We need the front closure of a servo actuator's case. It also holds the thrust bearings in place. Distances run along the axis from the rear face of the mounting flange, forward positive; that flange sits on your part and is centred by its 38.1 mm bore.

Behind, the bearings' outer ring (52 mm, in a 52 mm case bore) has its front at -18.2 and must be pressed with 5.4 kN. The case's front edge, at -11.6, must stay untouched. A 38 mm lock nut turns up to -10.0 and a 25 mm tube end up to -7.0.

The rod bushing enters from the front: 19.94 mm body starting at -5, M22 x 1 from 3.2 to 9.2, head seated at 11.2. Four 4.8 mm tie rods pass on a 64.7 mm circle at 45 degrees.

Water jets must stay out. Spent grease leaves through an M6 taper plug. The motor runs on 230 V, and your part gets its protective earth from the case and passes it on to the flange, through bare spigot seats and threads. 1,500 a year.

Nearly every interface is round and shares one axis, so I turn the part from square 6061 bar and then drill it. Anodising protects the outside, except the spigot, the flange's seat (pilot and front face) and the threads: they are masked and stay bare, since an anodised spigot would cut the part off from protective earth, and an anodised seat the flange. The 56.9 mm square leaves 3 mm outside the 5.1 mm tie-rod holes.

A 51.94 mm spigot enters the case and presses the bearing ring at -18.2. The plate's rear face stops at -11.2, which keeps 0.4 mm open to the case. Under its O-ring groove, where the spigot is thinnest, 5.4 kN gives about 16 MPa.

Inside, a 45 mm pocket ends 0.4 mm in front of the lock nut, and a 34 mm well leaves 2 mm in front of the tube. The flange sits on a 38.04 mm pilot, 3.1 mm high. Above it a tapered nose rises to 11.2 mm and gives the bushing its thread and head seat.

One O-ring groove on the spigot and one in the bushing's seat, both 1.2 mm deep, squeeze a 1.5 mm cord by a fifth. The grease way opens into the well.

The part in FreeCAD (millimetres):

```python
"""Faceplate."""

import math
import FreeCAD as App
import Part
from FreeCAD import Vector

BODY = 56.9
BODY_CORNER = 5
CHAMFER = 0.5
SPIGOT_LENGTH = 7
SPIGOT_PLAY = 0.06
GLAND_WIDTH = 2
GLAND_DEPTH = 1.2
COARSE_PITCH = {2.5: 0.45, 3: 0.5, 6: 1}
RELIEF_WIDTH = 2
TAP_RUN_OUT = 3  # pitches drilled beyond a blind thread
TIE_CIRCLE = 64.7
TIE_SPAN = TIE_CIRCLE * math.cos(math.radians(45))
TIE_HOLE = 5.1
PILOT_D = 38.1
PILOT_HEIGHT = 3.1
THRUST_OD = 52
FACE_THICK = 11.2
FACE_FLOOR = -5
THRUST_FRONT_X = -FACE_THICK - SPIGOT_LENGTH
NOSE_HEIGHT, NOSE_ROOT_D, NOSE_TIP_D = 11.2, 35, 28
FACE_POCKET_D, FACE_POCKET_Z, FACE_WELL_D = 45, -9.6, 34
BUSHING_SEAT = 20
BUSHING_THREAD = 22
FACE_GLAND_Z, FACE_RELIEF_Z = -3, 1.5
SPIGOT_GLAND = 2.5  # from the shoulder
OIL_PLUG = 6
OIL_PORT_DEPTH = 9
OIL_WAY = 2.5
OIL_WAY_DEPTH = 16.5
FACE_PORT_DROP = 8


def turned(*points):
    """A closed (radius, z) outline, revolved about Z."""
    outline = [Vector(r, 0, z) for r, z in points]
    section = Part.Face(Part.makePolygon(outline + outline[:1]))
    return section.revolve(Vector(0, 0, 0), Vector(0, 0, 1), 360)


def band(inner_d, outer_d, z, width):
    """A plain ring or groove that starts at z."""
    return turned((inner_d / 2, z), (outer_d / 2, z), (outer_d / 2, z + width), (inner_d / 2, z + width))


def tapped_hole(d, depth):
    """A blind tapped hole that goes down from z = 0."""
    pitch = COARSE_PITCH[d]
    core, drilled = (d - pitch) / 2, depth + TAP_RUN_OUT * pitch
    return turned((0, 0), (d / 2, 0), (d / 2, -depth), (core, -depth), (core, -drilled),
                  (0, -drilled - core * math.tan(math.radians(20))))


FACE_PORT = App.Placement(Vector(BODY / 2, -FACE_PORT_DROP, -FACE_THICK / 2), App.Rotation(Vector(0, 1, 0), 90))


def to_axis(profile):
    """The solid between a profile and the axis."""
    return turned((0, profile[0][1]), *profile, (0, profile[-1][1]))


FACE_SPIGOT_R, PILOT_R = (THRUST_OD - SPIGOT_PLAY) / 2, (PILOT_D - SPIGOT_PLAY) / 2
FACE_NOSE = [(NOSE_TIP_D / 2 - 1, NOSE_HEIGHT), (NOSE_TIP_D / 2, NOSE_HEIGHT - 1), (NOSE_ROOT_D / 2, PILOT_HEIGHT), (PILOT_R - CHAMFER, PILOT_HEIGHT),
             (PILOT_R, PILOT_HEIGHT - CHAMFER), (PILOT_R, 0)]
FACE_SPIGOT = [(FACE_SPIGOT_R - CHAMFER, THRUST_FRONT_X), (FACE_SPIGOT_R, THRUST_FRONT_X + CHAMFER), (FACE_SPIGOT_R, -FACE_THICK)]
FACE_POCKET = [(FACE_POCKET_D / 2, THRUST_FRONT_X), (FACE_POCKET_D / 2, FACE_POCKET_Z), (FACE_WELL_D / 2, FACE_POCKET_Z), (FACE_WELL_D / 2, FACE_FLOOR),
               (BUSHING_SEAT / 2, FACE_FLOOR), (BUSHING_SEAT / 2, NOSE_HEIGHT)]
FACE_SPIGOT_GLAND_Z = -FACE_THICK - SPIGOT_GLAND - GLAND_WIDTH

plate = Part.makeBox(BODY, BODY, FACE_THICK, Vector(-BODY / 2, -BODY / 2, -FACE_THICK))
corners = [e for e in plate.Edges if e.BoundBox.ZLength > FACE_THICK / 2]
plate = plate.makeFillet(BODY_CORNER, corners)
for x in (-TIE_SPAN / 2, TIE_SPAN / 2):
    for y in (-TIE_SPAN / 2, TIE_SPAN / 2):
        plate = plate.cut(Part.makeCylinder(TIE_HOLE / 2, FACE_THICK, Vector(x, y, -FACE_THICK)))
plate = plate.fuse(to_axis(FACE_NOSE)).removeSplitter()
plate = plate.fuse(to_axis(FACE_SPIGOT)).removeSplitter()
plate = plate.cut(to_axis(FACE_POCKET))
# the bushing's thread and its relief, then the two O-ring grooves
plate = plate.cut(band(0, BUSHING_THREAD, FACE_RELIEF_Z, NOSE_HEIGHT))
plate = plate.cut(band(0, BUSHING_SEAT + 2 * GLAND_DEPTH, FACE_RELIEF_Z, RELIEF_WIDTH))
plate = plate.cut(band(0, BUSHING_SEAT + 2 * GLAND_DEPTH, FACE_GLAND_Z, GLAND_WIDTH))
plate = plate.cut(band(THRUST_OD - 2 * GLAND_DEPTH, THRUST_OD, FACE_SPIGOT_GLAND_Z, GLAND_WIDTH))
oil_way = Part.makeCylinder(OIL_WAY / 2, OIL_WAY_DEPTH, Vector(0, 0, -OIL_WAY_DEPTH))
for hole in (tapped_hole(OIL_PLUG, OIL_PORT_DEPTH), oil_way):
    plate = plate.cut(hole.transformed(FACE_PORT.toMatrix()))

result = plate.removeSplitter()
Part.show(result)
```
